- Last gear and output shaft of a micro servo; it turns without end. Datum: the top of the gear it rests on, z up.
- Driven from 5.7 mm away by 7 teeth, module 0.38, 25°, shift +0.35, 3.6 mm over tips, z -0.25 to 4.7.
- A hardened 1 mm axle is fixed in it from below, up to z 4.55, and runs in a bush under the gears.
- Upper bearing: bore 4.98 mm, z 4.85 to 6.35, with a thrust face at its lower end.
- Free radius 4.8 mm below that.
- Carries arms on the 21-tooth, 4.8 mm micro spline from z 7.65 to 9.65, held by a 2 mm self-tapping screw that bites 4 mm.
- Stall 0.157 N m, 83 rpm free; 0 to 55 °C.
- 200,000 a year.

Centre distance gives 2 x 5.7 / 0.38 - 7 = 23 teeth. At stall they take 157 / 4.37 = 36 N, so the wheel is 4.6 mm wide and its roots are fully rounded. I estimate 47 MPa there, against 65 at yield for POM; a hot stall stays the weak point. The ring of teeth is complete and has no stop.

It is one injection moulding. An annular recess, 2 mm deep from below, splits the thick lower body into a rim and a hub, so it sinks less.

The axle's bore is 0.03 mm tight. Above the wheel, a 6 mm collar takes thrust with 0.15 mm of float, and a 4.9 mm journal runs with 0.08 mm of play.

The spline is 3 mm long, with a lead-in at its end. The screw's pilot is 1.6 mm wide and 4.5 deep, which leaves 0.6 mm of POM above the axle.

The part in FreeCAD (millimetres):

```python
"""Output gear. A full ring of teeth and no stop lug; it runs in the turret above and, by its axle, in the deck below.
The part's z = 0 is the brief's datum; DECK, GEAR_FEET, BEARINGS_UNDER, AXLE_FOOT and SPLINE_TOP count from the servo's base, 20.65 lower"""

import FreeCAD as App
import Part
from FreeCAD import Vector
from math import acos, cos, degrees, pi, radians, sin, tan

DRAFT = 0.5
EDGE = 0.2
INNER_EDGE = 0.3
LEAD_IN, SMALL_LEAD_IN, BORE_LEAD_IN = 0.3, 0.15, 0.1
DECK = 16.5
ROOT_ROUND, FULL_ROUND = 0.15, 0.35


class Stage:
    def __init__(self, pinion, wheel, module, width, shift, pinion_addendum, wheel_addendum, wheel_round):
        self.pinion, self.wheel = pinion, wheel
        self.module, self.width, self.shift = module, width, shift
        self.pinion_addendum, self.wheel_addendum = pinion_addendum, wheel_addendum
        self.wheel_round = wheel_round


# From the motor out; the last stage drives this gear. Behind each: its contact ratio as drawn and with all play taken up,
# and the bending stress in its roots at stall, where one tooth carries all
STAGES = [
    Stage(9, 47, 0.2, 0.8, 0.35, 0.9, 1.15, ROOT_ROUND),  # 1.38, 1.21; 11 MPa
    Stage(10, 47, 0.2, 0.8, 0.35, 0.9, 1.1, ROOT_ROUND),  # 1.35, 1.19; 45 MPa
    Stage(7, 23, 0.38, 1.7, 0.35, 0.88, 1, FULL_ROUND),  # 1.20, 1.11; 43 MPa
    Stage(7, 23, 0.38, 4.6, 0.35, 0.88, 1, FULL_ROUND),  # 1.20, 1.07; 47 MPa
]
PRESSURE_ANGLE, BACKLASH, TIP_CLEARANCE = 25, 0.03, 0.05
GEAR_SEAT_H = 0.1
WHEEL_GAP = 0.25
END_FLOAT = 0.15
GEAR_FEET = [DECK + GEAR_SEAT_H + sum(stage.width + WHEEL_GAP for stage in STAGES[:k]) for k in range(4)]  # the wheels' undersides
BEARINGS_UNDER = 25.5  # thrust face of the top case
AXLE_PRESS = 0.03
AXLE_D = 1
AXLE_L = 12
AXLE_FOOT = 13.2
JOURNAL_D = 4.9
COLLAR_D = 6
HUB_D, WEB_RECESS_D, WEB_RECESS_DEPTH = 3.4, 5.8, 2
SPLINE_TEETH, SPLINE_D, SPLINE_ROOT_D, SPLINE_TOP, SPLINE_L, SPLINE_LAND = 21, 4.8, 4.4, 30.3, 3, 0.12
HORN_PILOT, HORN_PILOT_DEPTH = 1.6, 4.5


def polar(r, angle, z):
    return Vector(r * cos(radians(angle)), r * sin(radians(angle)), z)


def at_height(part, z):
    return [e for e in part.Edges if all(abs(v.Z - z) < 1e-4 for v in e.Vertexes)]


def rims(part, z, d):
    """The round edges of diameter d at height z."""
    return [e for e in at_height(part, z) if isinstance(e.Curve, Part.Circle) and abs(2 * e.Curve.Radius - d) < 1e-3]


def teeth_outline(z, stage, pinion):
    """A stage's pinion or wheel at height z: involute teeth with round roots, one of them along +x."""
    module, teeth, shift = (stage.module, stage.pinion, stage.shift) if pinion else (stage.module, stage.wheel, -stage.shift)
    own, mate = (stage.pinion_addendum, stage.wheel_addendum) if pinion else (stage.wheel_addendum, stage.pinion_addendum)
    alpha, pitch_r, step = radians(PRESSURE_ANGLE), module * teeth / 2, 360 / teeth
    base_r, tip_r, foot_r = pitch_r * cos(alpha), pitch_r + module * (shift + own), pitch_r + module * (shift - mate)
    thickness = module * (pi / 2 + 2 * shift * tan(alpha)) - BACKLASH / 2
    round_r = foot_r + (ROOT_ROUND if pinion else stage.wheel_round) * module
    start_r = max(base_r, round_r)

    def flank(r, side, turn=0.0):
        roll = acos(min(base_r / r, 1))
        half = thickness / (2 * pitch_r) + tan(alpha) - alpha - tan(roll) + roll
        return polar(r, turn + side * degrees(half), z)

    def involute(points):
        curve = Part.BSplineCurve()
        curve.interpolate(points)
        return curve.toShape()

    radii = [start_r + (tip_r - start_r) * (k / 4) ** 1.5 for k in range(5)]
    edges = []
    for turn in (k * step for k in range(teeth)):
        if start_r > round_r:
            edges.append(Part.makeLine(flank(round_r, -1, turn), flank(start_r, -1, turn)))
        edges.append(involute([flank(r, -1, turn) for r in radii]))
        edges.append(Part.Arc(flank(tip_r, -1, turn), flank(tip_r, 0, turn), flank(tip_r, 1, turn)).toShape())
        edges.append(involute([flank(r, 1, turn) for r in reversed(radii)]))
        if start_r > round_r:
            edges.append(Part.makeLine(flank(start_r, 1, turn), flank(round_r, 1, turn)))
        edges.append(Part.Arc(flank(round_r, 1, turn), flank(foot_r - TIP_CLEARANCE, 0, turn + step / 2), flank(round_r, -1, turn + step)).toShape())
    return Part.Face(Part.Wire(edges))


def spline_outline(z, less=0.0):
    """The output serration at height z, smaller by less on the diameter."""
    step, half = 360 / SPLINE_TEETH, degrees(SPLINE_LAND / SPLINE_D)
    tooth = [(SPLINE_D, -half), (SPLINE_D, half), (SPLINE_ROOT_D, step / 2 - half), (SPLINE_ROOT_D, step / 2 + half)]
    points = [polar((d - less) / 2, k * step + a, z) for k in range(SPLINE_TEETH) for d, a in tooth]
    return Part.Face(Part.makePolygon(points + points[:1]))


foot, width = GEAR_FEET[3], STAGES[3].width
top = SPLINE_TOP - foot
gear = teeth_outline(0, STAGES[3], False).extrude(Vector(0, 0, width))

# Web recess, both walls drafted
draw_in = WEB_RECESS_DEPTH * tan(radians(2 * DRAFT))
recess = Part.makeCone(WEB_RECESS_D / 2, WEB_RECESS_D / 2 - draw_in, WEB_RECESS_DEPTH)
recess = recess.cut(Part.makeCone(HUB_D / 2, HUB_D / 2 + draw_in, WEB_RECESS_DEPTH))
recess = recess.makeFillet(INNER_EDGE, at_height(recess, WEB_RECESS_DEPTH))
gear = gear.cut(recess)

collar = Part.makeCylinder(COLLAR_D / 2, BEARINGS_UNDER - END_FLOAT - foot - width, Vector(0, 0, width))
journal = Part.makeCylinder(JOURNAL_D / 2, top - SPLINE_L - width, Vector(0, 0, width))
gear = gear.fuse(collar.fuse(journal)).removeSplitter()
gear = gear.makeFillet(EDGE, rims(gear, BEARINGS_UNDER - END_FLOAT - foot, JOURNAL_D))

gear = gear.cut(Part.makeCylinder((AXLE_D - AXLE_PRESS) / 2, AXLE_FOOT + AXLE_L - foot))
gear = gear.makeChamfer(BORE_LEAD_IN, rims(gear, 0, AXLE_D - AXLE_PRESS))

gear = gear.fuse(spline_outline(top - SPLINE_L).extrude(Vector(0, 0, SPLINE_L))).removeSplitter()
# Lead-in on the spline's end
lead_in = Part.Face(Part.makePolygon([
    Vector(SPLINE_D / 2 - LEAD_IN, 0, top),
    Vector(SPLINE_D / 2 + LEAD_IN, 0, top - 2 * LEAD_IN),
    Vector(SPLINE_D / 2 + LEAD_IN, 0, top),
    Vector(SPLINE_D / 2 - LEAD_IN, 0, top),
]))
gear = gear.cut(lead_in.revolve(Vector(0, 0, 0), Vector(0, 0, 1), 360))

gear = gear.cut(Part.makeCylinder(HORN_PILOT / 2, HORN_PILOT_DEPTH, Vector(0, 0, top - HORN_PILOT_DEPTH)))
gear = gear.makeChamfer(SMALL_LEAD_IN, rims(gear, top, HORN_PILOT))

result = gear
Part.show(result)
```
